Please do the fitting that fixes a landing leg to the underside of a 25 kg spraying drone.

Datum: the point where the leg's axis meets the floor's underside. The leg is an 18 mm aluminium tube leaning outward 17° from vertical. Its top end comes to 6 mm from the datum along its axis, and a fore-and-aft M3 × 30 bolt with nut crosses it at 36 mm. The floor is 3 mm nylon with two M4 clearance holes, 20 mm in front of and behind the datum; M4 × 8 screws come down through them. The side of a plastic belly cover hangs from the floor 13.5 mm inboard of the datum.

In a heavy landing the foot, 355 mm below and 108 mm outboard, takes 245 N upward. A brace lower down helps, but don't count on it. The fitting lives in mud, water and chemicals. 4,000 a year.

The worst moment at the floor is 245 N × 108 mm = 26 N m. The two screws lie on the flange's centreline, about 13 mm from its edge, so each could see 26 / 0.013 / 2 = 1.0 kN. That calls for metal threads and a stiff flange, and 4,000 a year suits a pressure die casting in A380, painted.

The flange is 6 mm thick and about 26 × 52 mm where it meets the floor, which spreads the load over the nylon. It can't be wider inboard, as it clears the belly cover by only 0.3 mm. Each screw has 8 − 3 = 5 mm of thread in it.

The sleeve follows the leg's 17° lean and runs 50 mm from the floor, so the tube sits 44 mm deep against a shoulder. Its outside tapers for release, and the wall at its sides thins from about 3 mm to 2.4 mm. The cast bore has draft, so it is bored to 18.1 mm afterwards, with a lead-in at the mouth. Flat pads in front and behind give the cross bolt's head and nut a seat. They run the sleeve's whole length and slope into it at 45°, with no notch between.

Where sleeve and pads meet the flange's underside, both casting and die would tend to crack at a sharp corner. So the corner has a radius of 1.5 mm in front and behind, which runs out at the sides, where the flange is hardly wider than the sleeve.

The model, in build123d:

```python
"""Leg socket."""

from functools import cache
from math import radians, tan
from build123d import *

DRAFT = 0.7
DIE_STOCK = 0.6
LEAN = 17
LEG_D = 18
TUBE_PLAY = 0.1
SOCKET_D, SOCKET_L, SOCKET_STOP, SOCKET_BOLT = 24, 50, 6, 36
FLANGE, FLANGE_T, FLANGE_SCREW_Y = (25.2, 52, 9), 6, 20
BASE = (Align.CENTER, Align.CENTER, Align.MIN)
HANG = (Align.CENTER, Align.CENTER, Align.MAX)


def slope(angle):
    return tan(radians(angle))


def pin(d, height, draft=DRAFT, mode=Mode.ADD):
    """A drafted boss or cored hole, d across at its foot."""
    return Cone(d / 2, d / 2 - height * slope(draft), height, align=BASE, mode=mode)


FLANGE_PLANE = Plane(Rot(0, LEAN, 0))  # the frame's underside, seen from a leg
SOCKET_PAD, SOCKET_BLEND = 12.8, 1.5


@cache
def socket_casting():
    """The leg's axis is z; the flange lies against the frame."""
    with BuildPart() as socket:
        with BuildSketch(Plane.XY.offset(6)):
            Rectangle(FLANGE[0] + 10, FLANGE[1] + 10)  # room for the blend; the flange's outline trims both
        extrude(amount=-20)
        split(bisect_by=FLANGE_PLANE.offset(-FLANGE_T))
        with BuildSketch(Plane.XY.offset(6)) as sleeve:  # its flat ends are the cross bolt's pads
            Rectangle(SOCKET_D + 0.4, 2 * SOCKET_PAD + 1.2)
            chamfer(sleeve.vertices(), 8)
            fillet([v for v in sleeve.vertices() if abs(v.Y) < SOCKET_PAD], 10)
            fillet([v for v in sleeve.vertices() if abs(v.Y) > SOCKET_PAD], 1.5)
        extrude(amount=-SOCKET_L - 6, taper=0.8)
        fillet([e for f in socket.faces().filter_by(FLANGE_PLANE) for w in f.inner_wires() for e in w.edges()], SOCKET_BLEND)
        with BuildSketch(Plane.XY.offset(6)):
            RectangleRounded(*FLANGE)
        extrude(amount=-SOCKET_L - 10, taper=1, mode=Mode.INTERSECT)
        split(bisect_by=FLANGE_PLANE, keep=Keep.BOTTOM)
        with Locations((0, 0, -SOCKET_L)):
            pin(LEG_D - 0.4, SOCKET_L - SOCKET_STOP - DIE_STOCK, 1.3, Mode.SUBTRACT)
        with Locations((0, 0, -SOCKET_STOP - DIE_STOCK)):
            pin(13.5, 14, 3, Mode.SUBTRACT)
    return socket.part


@cache
def make_leg_socket():
    with BuildPart() as socket:
        add(socket_casting())
        with Locations((0, 0, -SOCKET_STOP)):
            Cylinder((LEG_D + TUBE_PLAY) / 2, SOCKET_L, align=HANG, mode=Mode.SUBTRACT)
        with Locations((0, 0, -SOCKET_L)):
            Cone((LEG_D + TUBE_PLAY) / 2 + 0.5, LEG_D / 2 - 0.45, 1, align=BASE, mode=Mode.SUBTRACT)
        with Locations((0, 0, -SOCKET_BOLT)):
            Cylinder(1.6, 40, rotation=(90, 0, 0), mode=Mode.SUBTRACT)
        with Locations(FLANGE_PLANE), Locations((0, FLANGE_SCREW_Y), (0, -FLANGE_SCREW_Y)):
            Cylinder(2, FLANGE_T, align=HANG, mode=Mode.SUBTRACT)
    return socket.part


result = make_leg_socket()
```
